On the left of a plotter's beam, one plate carries the travel motor of the writing head, and 5 mm axles tie it to a second plate across the beam. Taking the beam's axis as origin, with x along it and y up, the fixed upper axles are at (±26, 15.85) and the lower ones turn in eccentrics with 7.2 mm seats at (±25.5, -15.85); the NEMA 17 motor sits outside at (0, 32) and pulls with up to 20 N. Two belt rollers on 3 mm screws stand inside at (±9.5, 13.75), each loaded with up to 55 N, and a lever switch with two M2 screws 9.5 mm apart is centred at (-31, 0) on the outside. The yearly need is 2,000.

The plate moves with every stroke, so it should be light, and all its parts bolt to flat faces. I cut it by laser from 3 mm 6061-T6.

The skirt is 67 mm wide, enough for the axles' 10 mm washers and for the switch screws near one edge. Above it the plate narrows to 43 mm, just over the motor's width, and ends just above the motor at y = 53.5. Its top corners are cut off by 4 mm as the motor's are.

The laser makes the 22.2 mm pilot hole and the motor's clearance holes. Axle holes (5.1 mm) and eccentric seats are drilled in a jig, since they set how the wheels grip the beam. Each has a small lead-in on the side its part comes from.

The rollers and the switch get M3 and M2 threads in the plate itself. No nuts fit behind the rollers, where the motor sits.

The part in CadQuery (millimetres):

```python
"""Carriage plate. x and y count from the beam's axis; the face at z = 0 looks toward the beam, 11 from its axis, and z points outward to the motor."""

import math
import cadquery as cq

CLEAR = {3: 3.4, 4: 4.5, 5: 5.5}
PROFILE = 20
SLOT_MOUTH = 9.2
WHEEL_D = 15.2
WHEEL_FLAT = 5.8
WHEEL_PRELOAD = 0.05  # the eccentrics press each pair of wheels this far into the slots
WHEEL_SUNK = (SLOT_MOUTH - WHEEL_FLAT) / 2 + WHEEL_PRELOAD
AXLE_X, AXLE_Y, AXLE_HOLE = 26, PROFILE / 2 + WHEEL_D / 2 - WHEEL_SUNK, 5.1
AXLES = [(x, y) for y in (AXLE_Y, -AXLE_Y) for x in (-AXLE_X, AXLE_X)]
ECCENTRIC_SEAT = 7.2
THROW = 0.5
EDGE_BREAK = 0.3
PLATE_T, PLATE_R = 3, 2
SKIRT_W, SKIRT_BOTTOM, SKIRT_TOP, SHOULDER, TOWER_W = 67, -23, 22, 28, 43
MOTOR_Y = 32
IDLER_BORE = 3
IDLER_D = 13
IDLER_X, BELT_CLEAR = 9.5, 1  # the idlers stand between the upper wheels and hold the belt's back this far under them
IDLER_Y = AXLE_Y - WHEEL_D / 2 - BELT_CLEAR + IDLER_D / 2
IDLER_AXLES = [(x, IDLER_Y) for x in (-IDLER_X, IDLER_X)]
MOTOR_CORNER = 4
MOTOR_PITCH = 31
PILOT_HOLE = 22.2
CARRIAGE_TOP = MOTOR_Y + TOWER_W / 2
SWITCH_PITCH = 9.5
SWITCH_Y = (-31, 0)


def truck_outline(top, motor_y, corner):
    """A wide skirt under a tower with a NEMA 17 seat."""
    right = [
        (SKIRT_W / 2, SKIRT_BOTTOM),
        (SKIRT_W / 2, SKIRT_TOP),
        (TOWER_W / 2, SHOULDER),
        (TOWER_W / 2, top - corner),
        (TOWER_W / 2 - corner, top),
    ]
    left = [(-x, y) for x, y in right[::-1]]
    motor_screws = [(x, motor_y + y) for x in (-MOTOR_PITCH / 2, MOTOR_PITCH / 2) for y in (-MOTOR_PITCH / 2, MOTOR_PITCH / 2)]
    return (
        cq.Sketch()
        .polygon([*right, *left, right[0]])
        .vertices()
        .fillet(PLATE_R)
        .reset()
        .push([(0, motor_y)])
        .circle(PILOT_HOLE / 2, mode="s")
        .reset()
        .push(motor_screws)
        .circle(CLEAR[3] / 2, mode="s")
        .reset()
    )


def switch_screws(at):
    return [(at[0], at[1] + side) for side in (-SWITCH_PITCH / 2, SWITCH_PITCH / 2)]


def eccentric_seats():
    return [(x - math.copysign(THROW, x), y) for x, y in AXLES[2:]]


outer_face = cq.Workplane("XY", origin=(0, 0, PLATE_T))
beam_face = cq.Workplane(cq.Plane(origin=(0, 0, 0), xDir=(1, 0, 0), normal=(0, 0, -1)))  # its y points down

plate = cq.Workplane("XY").placeSketch(truck_outline(CARRIAGE_TOP, MOTOR_Y, MOTOR_CORNER)).extrude(PLATE_T)

# each wheel hole has a lead-in on the face that its part comes from
plate = (
    plate.copyWorkplane(outer_face)
    .pushPoints(AXLES[:2])
    .cskHole(AXLE_HOLE, AXLE_HOLE + 2 * EDGE_BREAK, 90)
    .copyWorkplane(beam_face)
    .pushPoints([(x, -y) for x, y in eccentric_seats()])
    .cskHole(ECCENTRIC_SEAT, ECCENTRIC_SEAT + 2 * EDGE_BREAK, 90)
)

plate = (
    plate.copyWorkplane(outer_face)
    .pushPoints(IDLER_AXLES)
    .hole(IDLER_BORE)  # M3
    .copyWorkplane(outer_face)
    .pushPoints(switch_screws(SWITCH_Y))
    .hole(2)  # M2
)

result = plate
```
